- Carries the positive leg of a type K thermocouple through a vacuum wall without adding a false voltage.
- Datum: the flange's sealing face, plus toward the air.
- Sealed in a metal cap whose 1.35 mm bore ends at +6.7 mm; free in a 1.5 mm insulator bore up to +24.5 mm.
- Flat blades are joined along it at both ends. Their heels lie at +26 and −53.5 mm, the connectors' mouths at +32 and −59.5 mm.
- Two ceramic discs, 1 mm thick with 1.4 mm holes, are threaded on. They must stay at −23.5 to −22.5 mm and −44.5 to −43.5 mm.
- Carries half of a 15 g connector centred at −73 mm, and 10 N along the axis.
- Vacuum, 450 °C bakes. 1,000 a year.

Only the positive type K alloy avoids a false voltage, so the wire is type KP. It is straightened and cut from stock.

Stiffness matters more than strength. Half the connector hangs 79 mm from the seal, and at 1.3 mm diameter the stress is 0.075 N × 79 mm / 0.216 mm³ = 27 MPa. The wire takes 10 N as a pull, but a push may bend its long end, which must then be held.

The wire is 90.5 mm long. It stops 0.5 mm short of each connector's mouth, which leaves 5.5 mm of overlap for welding each blade.

The discs need stops, but vacuum allows no glue, and loose collars would be more parts. The wire is therefore squeezed flat on both sides of each disc, over 0.8 mm, to 1.7 by 0.9 mm. That stands 0.15 mm a side beyond the 1.4 mm hole. The pinches are made after the discs are threaded on.

The model, in CadQuery:

```python
"""Positive wire. The solid starts at its vacuum end, z = 0, and runs toward the air; the flange's sealing face,
from which the constants count places, is at z = 59."""

import cadquery as cq

WIRE_D = 1.3
BLADE_OUT, LAP = 6, 5.5
AIR_FACE, VACUUM_FACE = 32, -59.5  # the sockets' mouths
WIRE_FROM, WIRE_L = VACUUM_FACE + BLADE_OUT - LAP, AIR_FACE - VACUUM_FACE - 2 * (BLADE_OUT - LAP)
DISC_T = 1
DISCS_AT = (-23.5, -44.5)
PINCH_W, PINCH_T, PINCH_L = 1.7, 0.9, 0.8  # the wires are pinched on each side of a disc
PINCHES_AT = [z + side for z in DISCS_AT for side in (DISC_T, -PINCH_L)]


def wire_blank():
    return cq.Workplane("XY").circle(WIRE_D / 2).extrude(WIRE_L)


wire = wire_blank()
pinches = [cq.Workplane("XY", origin=(0, 0, z - WIRE_FROM)) for z in PINCHES_AT]
for pinch in pinches:
    wire = wire.cut(
        pinch.rarray(1, PINCH_T + WIRE_D, 1, 2).rect(WIRE_D, WIRE_D).extrude(PINCH_L)
    )
for pinch in pinches:
    wire = wire.union(pinch.slot2D(PINCH_W, PINCH_T).extrude(PINCH_L))

result = wire
```
